- An air cylinder in a robot's gripper swings on a fixed cross shaft between two frame plates. One of these pieces on each side keeps it in the middle.
- Datum: the mid-plane between the plates. Their inner faces lie at ±35 mm.
- Cylinder's foot: 16 mm wide, from -8 to +8 mm.
- Shaft: 7.94 mm across.
- The foot swings through about 7° at every stroke and must not bind.
- Side push: about 20 N, from the cylinder's weight when the robot moves fast.
- Dusty air, no greasing.
- Two in each gripper, 10,000 a year.

From foot to plate there are 35 - 8 = 27 mm. The bush is 26.8 mm long, so 0.2 mm stays free on each side and the foot can swing without being pinched.

The foot rubs on the bush's end, dry and in dust. Acetal runs on metal without grease. The end face has about 110 mm² inside its chamfers, so 20 N presses with less than 0.2 MPa and wear is slight.

The outside is 16 mm, a stock rod size, so the lathe only drills, chamfers and parts off. The bore is 8.2 mm and slips over the shaft by hand. Chamfers of 0.5 mm take off the burrs.

The model, in build123d:

```python
"""Foot bush."""

import math
from dataclasses import dataclass
from build123d import *

ADD = Mode.ADD
CUT = Mode.SUBTRACT
LEAD = 0.5  # lead-in chamfer of bores, spigots and shaft ends


def way(frame, toward):
    return [round(v, 6) for v in (frame * Pos(toward)).position - frame.position]


def corners(points):
    """Each corner (u, v[, radius]) of an outline, with the directions into and out of it."""
    spots = [Vector(*p[:2]) for p in points]
    for k, p in enumerate(points):
        yield spots[k], (spots[k] - spots[k - 1]).normalized(), (spots[(k + 1) % len(spots)] - spots[k]).normalized(), p[2] if len(p) > 2 else 0


def sketch(plane, points, smooth=False):
    """A face inside lines and corner arcs, or inside one closed spline."""
    if smooth:
        spots = [Vector(*p[:2]) for p in points]
        return plane * Face(Wire([Edge.make_spline(spots, periodic=True, parameters=list(range(len(spots) + 1)))]))
    arcs = []
    for at, a, b, r in corners(points):
        half = math.acos(max(-1, min(1, a.dot(b)))) / 2
        arcs.append((at - a * (r * math.tan(half)), at + (b - a).normalized() * (r / math.cos(half) - r), at + b * (r * math.tan(half))) if r else (at,))
    edges = []
    for arc, following in zip(arcs, [*arcs[1:], arcs[0]]):
        if len(arc) == 3:
            edges.append(Edge.make_three_point_arc(*arc))
        if (following[0] - arc[-1]).length > 1e-6:
            edges.append(Edge.make_line(arc[-1], following[0]))
    return plane * Face(Wire(edges))


def spin(plane, profile, mode=ADD):
    """A revolve of (radius, height) points about the plane's normal."""
    revolve(sketch(Plane(plane.origin, plane.x_dir, -plane.y_dir), profile), Axis(plane.origin, plane.z_dir), mode=mode)


@dataclass
class Turned:
    """A turned shape. outer and bore read along the axis: height, diameter, height, diameter, ..., height."""
    outer: tuple
    bore: tuple = ()
    plane: Plane = None
    edge: float = LEAD

    def line(self, inside=False):
        """(radius, height) points of the outside or the bore, every open edge chamfered."""
        row, way = (self.bore, -1) if inside else (self.outer, 1)
        if not row:
            return [(0, self.outer[0]), (0, self.outer[-1])]
        heights, radii, points = row[::2], [d / 2 for d in row[1::2]], []
        for k, r in enumerate(radii):
            first, last = (min(self.edge, (r - radii[n]) * way) if 0 <= n < len(radii) else self.edge for n in (k - 1, k + 1))
            points += [(r - way * first, heights[k]), (r, heights[k] + first)] if first > 0 else [(r, heights[k])]
            points += [(r, heights[k + 1] - last), (r - way * last, heights[k + 1])] if last > 0 else [(r, heights[k + 1])]
        return [at for k, at in enumerate(points) if math.dist(at, points[k - 1]) > 1e-6]


def turn(shape):
    spin(shape.plane or Plane.XY, shape.line() + shape.line(True)[::-1])


def listed(features):
    return [one for feature in features for one in (feature if isinstance(feature, list) else [feature])]


def machine(*features):
    for feature in listed(features):
        add(feature.solids(), mode=CUT, clean=False)


def make_round(shape, *cuts):
    with BuildPart() as p:
        turn(shape)
        machine(*cuts)
    return p.part


FRAME_IN = 35
FOOT_D = 8
FOOT_W = 16
LINK_Y = (0, -19)


def bush(d, start):
    """It fills a shaft from start to the frame plate."""
    return Turned((start + 0.2, 16, FRAME_IN), (start + 0.2, d + 0.2, FRAME_IN))


FOOT_BUSH, LONG_FOOT_BUSH, SHORT_FOOT_BUSH = (bush(FOOT_D, FOOT_W / 2 + y) for y in (*LINK_Y, -LINK_Y[1]))

result = make_round(FOOT_BUSH)
```
